Until it is installed, a vacuum drive must keep its shaft ends and sealing face clean and unscratched. Design the transport cover.

Heights are from the sealing face, which is 135 mm across. A rim of 62 mm diameter stands 4 mm high on it. Inside that, a 50 mm shaft rises to 29 mm and a 20 mm shaft to 49 mm. An O-ring of 108 mm bore and 3.5 mm cord stands 0.9 mm proud; it stays in place, and should keep dust out without being crushed. M8 threads, 17 mm deep, lie on a 90 mm circle every 60°; use as many as you need. Expect knocks in handling, and clean-room wiping on arrival. It must not shed fibres or mark aluminium. Sixty a year.

Acetal is clean, tough and softer than the face it protects. Sixty covers a year don't pay for a mould, so this one is turned from rod and hollowed.

The crown is 74 mm across with 5 mm walls. Its 64 mm bore clears the rim by 1 mm all round, and its roof lies 50.5 mm up, 1.5 mm above the longer shaft, so a knock meets the crown first.

The flange is 10 mm thick and as wide as the sealing face. It stands on a land of 104 mm diameter, inside the O-ring, and the land is 0.5 mm high. The rest of the flange therefore stays off the face and presses the O-ring by only 0.4 mm: closed to dust, but hardly loaded. Three M8 screws, 120° apart, hold it; a dust cover needs no more.

The model, in build123d:

```python
"""Cap."""

import math
from build123d import *

CLEAR = {3: 3.4, 4: 4.5, 5: 5.5, 6: 6.6, 8: 9.0}
LEAD_IN, EDGE = 0.5, 0.3
RING_D = 135
MOUNT_PCD = 90
CAP_GAP, CAP_FLANGE_T, CROWN_D, CROWN_H, CAP_SCREW_START = 0.5, 10, 74, 45, 90
CAP_LAND_D, CAP_WALL = 104, 5
CAP_H = CAP_GAP + CAP_FLANGE_T + CROWN_H


def contour(corners, foot=0):
    """The (radius, z) points of a turned outline. A corner is (diameter, z) or (diameter, z, chamfer)."""
    plain = [(c[0] / 2, c[1] - foot) for c in corners]
    points = []
    for k, (corner, here) in enumerate(zip(corners, plain)):
        if len(corner) == 2:
            points.append(here)
            continue
        for other in (plain[k - 1], plain[(k + 1) % len(plain)]):
            share = corner[2] / math.dist(here, other)
            points.append(tuple(a + (b - a) * share for a, b in zip(here, other)))
    return points


def half_section(corners, foot=0):
    """The sketch that a turned piece is revolved from."""
    return Plane.XZ * Face(Wire.make_polygon(contour(corners, foot)))


CAP_OUTSIDE = [(CAP_LAND_D, 0), (CAP_LAND_D, CAP_GAP), (RING_D, CAP_GAP, EDGE), (RING_D, CAP_GAP + CAP_FLANGE_T, EDGE), (CROWN_D, CAP_GAP + CAP_FLANGE_T), (CROWN_D, CAP_H, LEAD_IN)]
CAP_INSIDE = [(0, CAP_H), (0, CAP_H - CAP_WALL), (CROWN_D - 2 * CAP_WALL, CAP_H - CAP_WALL), (CROWN_D - 2 * CAP_WALL, 0, 1)]

with BuildPart() as cap:
    revolve(half_section(CAP_OUTSIDE + CAP_INSIDE), Axis.Z)
    with PolarLocations(MOUNT_PCD / 2, 3, CAP_SCREW_START):
        Hole(CLEAR[8] / 2)

result = cap.part
```
